Design the lid of a 44.4 V distribution unit in a drone. It also carries the flight controller.

The unit's top tray is an octagon, 104.6 mm across flats, its corners bevelled by 30 mm. Four M3 bolts at (±16, ±28) from the centre pass through the whole stack, and 12 mm spacers round them end flush with the tray's rim. Live screws and sleeved lugs lie directly below; the sleeves come within 0.3 mm of the lid. On top, four adhesive gel dampers, 10 mm across, stand at (±25, ±12) and hold a 66 g controller. A hard landing is 13 g. For service the lid must lift out through an octagonal opening 108 mm across. Yearly need: 60.

A lid this close to live terminals has to insulate and must not feed a fire, so I choose flame-retardant polycarbonate. The mechanical load is small: 66 g at 13 g is 0.066 x 9.81 x 13 = 8.4 N. A 2 mm sheet carries that between the four bolts.

The outline repeats the tray's octagon, with 5 mm corner radii. It covers the rim completely and still passes the 108 mm opening with 1.7 mm on each side.

The only holes are four of 3.4 mm for the bolts. The spacers end level with the rim, so tightening squeezes the sheet on solid supports and doesn't bow it. The dampers are adhesive and need a plain surface. A flat part without bends or threads is simply cut from sheet.

CAD program (build123d, mm):

```python
"""Deck. The bus's lid, which carries the flight controller."""

import math
from build123d import *

CLEAR = {2.5: 2.9, 3: 3.4, 4: 4.5, 5: 5.5, 6: 6.6, 8: 8.4}
BUS = 100
BUS_BEVEL = 29
BUS_BOLTS = (32, 56)
DECK_T = 2
BUS_WALL = 2
BUS_PLAY = 0.3


def octagon(w, h, bevel, wall=0):
    """Corners of a bevelled rectangle, or of the outline that lies wall inside it."""
    x, y, c = w / 2 - wall, h / 2 - wall, bevel - wall * (2 - math.sqrt(2))
    return [(x, c - y), (x, y - c), (x - c, y), (c - x, y), (-x, y - c), (-x, c - y), (c - x, -y), (x - c, -y)]


def corners(w, h):
    return [(a * w / 2, b * h / 2) for a in (1, -1) for b in (1, -1)]


BUS_POSTS = corners(*BUS_BOLTS)


def bus_outline(grown, radius):
    with BuildSketch(mode=Mode.PRIVATE) as outline:
        Polygon(*octagon(BUS, BUS, BUS_BEVEL, -grown), align=None)
        fillet(outline.vertices(), radius)
    return outline.sketch


outline = bus_outline(BUS_PLAY + BUS_WALL, 5)
with BuildPart() as deck:
    extrude(outline, DECK_T, dir=(0, 0, 1))
    with Locations(*BUS_POSTS):
        Hole(CLEAR[3] / 2)

result = deck.part
```
